Upper half of a folding arm on a toy quadcopter; it holds the motor. Datum: pivot axis at the joint with the lower half; x toward the motor, z up, mm.
- Pivot: a fixed post 3.3 across. A spring lifts the arm with 4.6 N against an ear at z = 3.0. Two ridges under the ear, 0.3 high, 2.2 to 3.5 from the axis and in line with the open arm, must drop into the arm when open and after a 125° anticlockwise fold.
- Motor: can 7 × 16 at x = 23, shaft up, front face at z = 8.1, bush 2.5 across. It needs air. The propeller starts at z = 9.5. Thrust 0.25 N.
- Lower half: hooks at 0° and ±90° round the motor, 4.9 out, catching at z = −2.1; a slot 1.2 wide and 1.35 deep from x = 4 to 12.5; behind each hook a tooth 2 wide that rises to z = 0.95; round the pivot a spigot 5.4 across and 0.2 high that centres the upper half.
- A clip-on guard grips round the motor at z = 1.0 to 3.4, with lugs 2 wide at 0° and ±90°.
- Two 0.8 leads leave the root on the +y side.
- Falls of 1 m; 400,000 a year.

Thrust pushes the motor upward, so the can goes in from below against a 1.1 mm lip and the press fit only has to stop it dropping or turning. The bore is 6.91 mm over the top 2.9 mm and wider below, so the can starts easily. Three slots at 120° bare the can to the propeller's air and let the grip spring.

The beam is an open channel with walls of about 1 mm, 8.2 mm wide across the heel at the root and 6.2 mm at the motor. The heel follows that of the lower half, which stops the open arm. The channel leaves room for the leads, and the root's wall is open on their side. ABS suits the press fit and the snaps, and a two-plate mould forms everything along z.

Three loops 1 mm thick hang 3.2 mm below the joint and snap over the hooks. A 1.1 mm rib enters the lower half's slot so that the halves cannot slide. Notches behind the loops take the lower half's teeth and, above them, the guard's lugs. Two pairs of radial notches in the root's top receive the ridges, one pair for each end of the fold.

The model, in build123d:

```python
"""Arm A. Here z is 24.9 more than in the brief: the joint with the lower half lies at z = SEAM."""

from functools import cache
from math import cos, radians, sin, tan
from build123d import *

ARM = 23  # pivot to rotor
SWEEP = 35  # an open arm, from square to the body
FOLD = 90 + SWEEP
WALL, DRAFT = 1.05, 1
SEAM = 24.9
EAR_R = 5
ARM_BOTTOM = 22.5
ARM_TOP = 27.9
ROOT_R, BEAM, HEEL_R, HEEL_ANGLE, HEEL_END = 3.8, (7.2, 6.2), 4.9, 70, 8
POST_BORES = (3.52, 3.45)
LEAD_SLOT = (3, 0.35)  # the root's wall is open behind this x and beyond this y, for the leads
RIDGE, RIDGE_H, RIDGE_CREST, RIDGE_SLOPE = (2.2, 3.5), 0.3, 0.3, 50  # under the upper ear; the arm leaves them at about 30 mN m
BEAM_KEY = (4, 12.5)
BEAM_KEY_W = 1.1
MOTOR_D = 7
MOTOR_Z = 33
MOTOR_SEAT = 2.9
MOTOR_PRESS = 0.09
POD_R, POD_TOP, POD_MOUTH = 4.6, 34.1, 4.4
VENT = 1.2
POD_VENT_Z = 28.6
LOOP_IN, LOOP_W, LOOP_WINDOW, LOOP_Z, LOOP_BAR, LOOP_CORNER = POD_R + 0.05, 4.5, 2.3, (21.7, 25.85), 1.05, 0.8
LOOP_T = 1
LOOP_ANGLES = (0, 90, -90)
POD_NOTCH, STUD_Z = 2.1, (26.4, 27.45)  # a notch behind each loop takes a tooth of the lower half, and over it a lug of the guard


def polar(r, angle, centre=(0, 0)):
    return centre[0] + r * cos(radians(angle)), centre[1] + r * sin(radians(angle))


def level(z):
    return Plane.XY.offset(z)


def both_sides(half):
    return half + [(-x, y) for x, y in reversed(half)]


def outline(points):
    with BuildSketch() as sketch:
        with BuildLine():
            Polyline(*points, close=True)
        make_face()
    face = sketch.face()
    return face if face.normal_at().Z > 0 else -face


def drafted(face, z0, z1, angle=DRAFT):
    """A plan raised or sunk from z0 to z1, narrowing on its way."""
    way = (0, 0, 1 if z1 > z0 else -1)
    with BuildPart() as prism:
        extrude(Pos(0, 0, z0) * face, abs(z1 - z0), dir=way)
        draft([f for f in prism.faces() if abs(f.normal_at().Z) < 0.5], Plane((0, 0, z0), z_dir=way), angle)
    return prism.part


def tapered(a, b):
    """A block between two level rectangles (x0, x1, half width in y, z)."""
    with BuildPart() as block:
        for x0, x1, half, z in (a, b):
            with BuildSketch(level(z)), Locations(((x0 + x1) / 2, 0)):
                Rectangle(x1 - x0, 2 * half)
        loft(ruled=True)
    return block.part


def groove(a, b):
    """Like tapered, but its sides open outward like the spokes of a wheel; half is taken at the motor's skin."""
    with BuildPart() as block:
        side = lambda x, half: half + 0.2 * (x - MOTOR_D / 2)
        loft([level(z) * outline([(x0, -side(x0, half)), (x1, -side(x1, half)), (x1, side(x1, half)), (x0, side(x0, half))]) for x0, x1, half, z in (a, b)], ruled=True)
    return block.part


def turned(points):
    """A body of revolution about z through (r, z)."""
    with BuildPart() as body:
        revolve(Plane.XZ * outline(points), Axis.Z)
    return body.part


def taper_pin(d, z0, z1, angle=0.6):
    """A post, or the core pin of a hole: d across at z0 and thinner toward z1."""
    return turned([(0, z0), (d / 2, z0), (d / 2 - abs(z1 - z0) * tan(radians(angle)), z1), (0, z1)])


def ridges(span=RIDGE):
    """Two radial ridges that hang from the level of the arm's top."""
    crest, root = RIDGE_CREST / 2, RIDGE_CREST / 2 + RIDGE_H / tan(radians(RIDGE_SLOPE))
    with BuildPart() as pair:
        extrude(Plane.YZ.offset(span[0]) * outline(both_sides([(crest, ARM_TOP - RIDGE_H), (root, ARM_TOP)])), span[1] - span[0])
        mirror(about=Plane.YZ)
    return pair.part


def arm_plan():
    with BuildSketch() as plan:
        Circle(ROOT_R)
        add(outline([(0, BEAM[0] / 2), (0, 0), polar(HEEL_R, -HEEL_ANGLE), (HEEL_END, 0.2 - BEAM[0] / 2), (ARM - 2, -BEAM[1] / 2), (ARM - 2, BEAM[1] / 2)]))
    return plan.face()


def lead_way(end):
    """The hollow of the root and the beam."""
    with BuildSketch() as way:
        Circle(ROOT_R - WALL)
        root, tip = (width / 2 - WALL for width in BEAM)
        add(outline([(0, root - 0.4), (0, 0.4 - root), (4, -root - 0.3), (HEEL_END, 0.2 - root), (end, -tip), (end, tip), (4, root - 0.2)]))
    return way.face()


def round_pod(shape, angles):
    return [Location((ARM, 0), a) * shape for a in angles]


def pod_vents():
    return round_pod(groove((MOTOR_D / 2 - 0.1, 6, VENT / 2, POD_VENT_Z), (MOTOR_D / 2 - 0.5, 6, VENT / 2 + 0.08, POD_TOP + 0.5)), (0, 120, -120))


def loop_windows():
    return round_pod(tapered((POD_R, 7, LOOP_WINDOW / 2, LOOP_Z[0] + LOOP_BAR), (POD_R, 7, LOOP_WINDOW / 2 + 0.05, LOOP_Z[1] + 0.5)), LOOP_ANGLES)


def pod_notches():
    return round_pod(tapered((3, POD_R + 0.02, POD_NOTCH / 2 + 0.03, SEAM), (3, POD_R - 0.02, POD_NOTCH / 2, STUD_Z[1] + 0.05)), LOOP_ANGLES)


def snap_loop():
    """One loop before its window is cut, with the block that it hangs from."""
    out, half, waist = LOOP_IN + LOOP_T, LOOP_W / 2, LOOP_Z[0] + LOOP_CORNER
    with BuildPart() as loop:
        add(tapered((LOOP_IN, out + 0.04, half, LOOP_Z[0]), (LOOP_IN, out + 0.04, half, waist + 0.01)))
        fillet(loop.edges().filter_by(Axis.X).group_by(Axis.Z)[0], LOOP_CORNER)
        add(tapered((LOOP_IN, out + 0.04, half, waist + 0.01), (LOOP_IN, out, half - 0.05, LOOP_Z[1])))
        add(tapered((3.8, LOOP_IN + 0.2, half - 0.05, SEAM), (3.8, LOOP_IN + 0.2, half - 0.05, LOOP_Z[1])))
    return loop.part


def arm_room():
    with BuildPart() as room:
        add(drafted(lead_way(ARM - 2), SEAM, ARM_TOP - WALL))
        x, y = LEAD_SLOT
        add(drafted(outline([(x, y), (x, EAR_R), (-EAR_R, EAR_R), (-EAR_R, y)]), SEAM, ARM_TOP - WALL, 3))
        bore = (MOTOR_D - MOTOR_PRESS) / 2
        with Locations((ARM, 0)):
            add(turned([(0, SEAM), (bore + 0.1, SEAM), (bore + 0.03, MOTOR_Z - MOTOR_SEAT - 0.1), (bore, MOTOR_Z - MOTOR_SEAT), (bore, MOTOR_Z), (0, MOTOR_Z)]))
    return room.part


@cache
def make_arm_a():
    """Upper half of the beam, with the motor's socket."""
    with BuildPart() as arm:
        add(drafted(arm_plan(), SEAM, ARM_TOP))
        chamfer(arm.faces().sort_by(Axis.Z)[-1].edges(), 0.3)
        with Locations((ARM, 0)):
            add(taper_pin(2 * POD_R, SEAM, POD_TOP))
        chamfer(arm.faces().sort_by(Axis.Z)[-1].edges(), 0.25)
        add(round_pod(snap_loop(), LOOP_ANGLES))
        add([arm_room(), *pod_vents(), *loop_windows(), *pod_notches()], mode=Mode.SUBTRACT)
        (x0, x1), half, tip = BEAM_KEY, BEAM_KEY_W / 2, ARM_BOTTOM + WALL + 0.1
        add(tapered((x0, x1, half + 0.03, ARM_TOP - WALL / 2), (x0, x1, half, tip + 0.25)))
        add(tapered((x0, x1, half, tip + 0.25), (x0 + 0.25, x1 - 0.25, half - 0.1, tip)))
        for turn in (0, -FOLD):  # notches for the open and the folded arm
            add(Rot(0, 0, turn) * ridges((1.2, RIDGE[1] + 0.35)), mode=Mode.SUBTRACT)
        with Locations((0, 0, ARM_TOP)):
            Hole(POST_BORES[1] / 2, 2)
        with Locations((ARM, 0, POD_TOP)):
            Hole(POD_MOUTH / 2, 2)
    return arm.part


result = make_arm_a()
```
